Between a castor's mounting plate and its turning fork runs a row of balls. This piece is their upper track, and keeps dust off them.

Datum: the swivel axis, and the flat underside of the plate's dish; heights are up from there.

- Plate above: from the flat it rises at 28° to a rounded ridge, radius 3.3 mm about a centre at radius 16.5 mm, height 0.5 mm.
- Balls: 24 of 4 mm at radius 16.5 mm, centres at 0.6 mm when loaded.
- Turning crown below, not to be touched: radius 4.1 mm about radius 13 mm, height −4.5 mm; and radius 3.6 mm about radius 18.4 mm, height −4.8 mm. It can rise 0.1 mm.
- Kingpin: hexagon 9 mm across flats, clamping the floor against the plate.
- Load: 712 N on the row when standing, with about 300 N on one ball; 780 N on the row in a sideways shove.
- Greased; dusty rooms.
- Quantity: 500,000 a year.

Loaded balls reach 2.6 mm above the datum and the plate's ridge stands at 3.8 mm, which leaves 1.2 mm for the sheet. The cup therefore nests solidly under the plate, which backs it behind the track.

A ball with 300 N on it would dent soft steel, so the DC01 cup is drawn, pierced and then case-hardened to 58 HRC. It is painted, and the track isn't ground.

The track's radius is 2.1 mm, just over the ball's 2 mm: close enough to spread the contact, without pinching the ball. Inside it the wall follows the plate's 28°, and clears the crown by 0.7 mm under load.

Outside, the wall falls at 40° to a rim 43 mm across. This skirt covers the balls and ends about 1 mm below the datum, still more than 1 mm clear of the crown's shoulder. All walls open downward, so the punch draws out freely. The hexagonal hole has 0.2 mm of play on the pin.

The model, in CadQuery:

```python
"""Upper cup. Heights here are from the ground under the castor's wheel; the brief's datum, the flat underside of the plate's dish, is at 65.5."""

from math import cos, radians, sin, tan
import cadquery as cq


def polar(length, angle):
    return cq.Vector(length * cos(radians(angle)), length * sin(radians(angle)))


def slope(angle):
    return tan(radians(angle))


PLAY = 0.2
SHELF_Z = 64
BALL_D, TRACK_R, END_PLAY = 4, 2.1, 0.2  # the paint takes 0.08 of the play
UPPER_R = 16.5
SEAT = TRACK_R - BALL_D / 2 - END_PLAY / 4  # from a ball's centre to that of its track
UPPER_Z = SHELF_Z + TRACK_R - SEAT
HEIGHT = 73
DISH_SLOPE = 28
DISH_BEND = 3
FLOOR_Z = 65.5  # underside of the dish
CUP_T, CUP_R, CUP_SLOPE = 1.2, 21.5, 40
KING_AF = 9
KING_HOLE_AF = KING_AF + PLAY


def dish(under, fall):
    """Corners of the dish that plate and upper cup share, up to the ridge over the balls; under: depth below the plate."""
    radius = TRACK_R + CUP_T - under
    ridge = cq.Vector(UPPER_R, UPPER_Z - SEAT) + polar(
        radius / cos(radians((DISH_SLOPE + fall) / 2)), 90 + (DISH_SLOPE - fall) / 2
    )
    floor = FLOOR_Z - under
    return [
        (0, floor, 0),
        (ridge.x - (ridge.y - floor) / slope(DISH_SLOPE), floor, DISH_BEND + under),
        (ridge.x, ridge.y, radius),
    ]


def upper_cup_form(rim_r=CUP_R):
    corners = []
    for under in (CUP_T, 0):
        side = dish(under, CUP_SLOPE)
        ridge_r, ridge_z, _ = side[-1]
        side.append((rim_r, ridge_z - (rim_r - ridge_r) * slope(CUP_SLOPE), 0))
        corners += side if under else side[::-1]

    points = [(u, v) for u, v, _ in corners]
    section = cq.Sketch().polygon([*points, points[0]])
    for u, v, radius in corners:
        if radius:
            nearest = cq.selectors.NearestToPointSelector((u, v, 0))
            section = section.reset().vertices(nearest).fillet(radius)

    return cq.Workplane("XZ").placeSketch(section.reset()).revolve(360, (0, 0, 0), (0, 1, 0))


king_hole = cq.Workplane("XY").polygon(6, KING_HOLE_AF / cos(radians(30))).extrude(HEIGHT)

result = upper_cup_form().cut(king_hole)
```
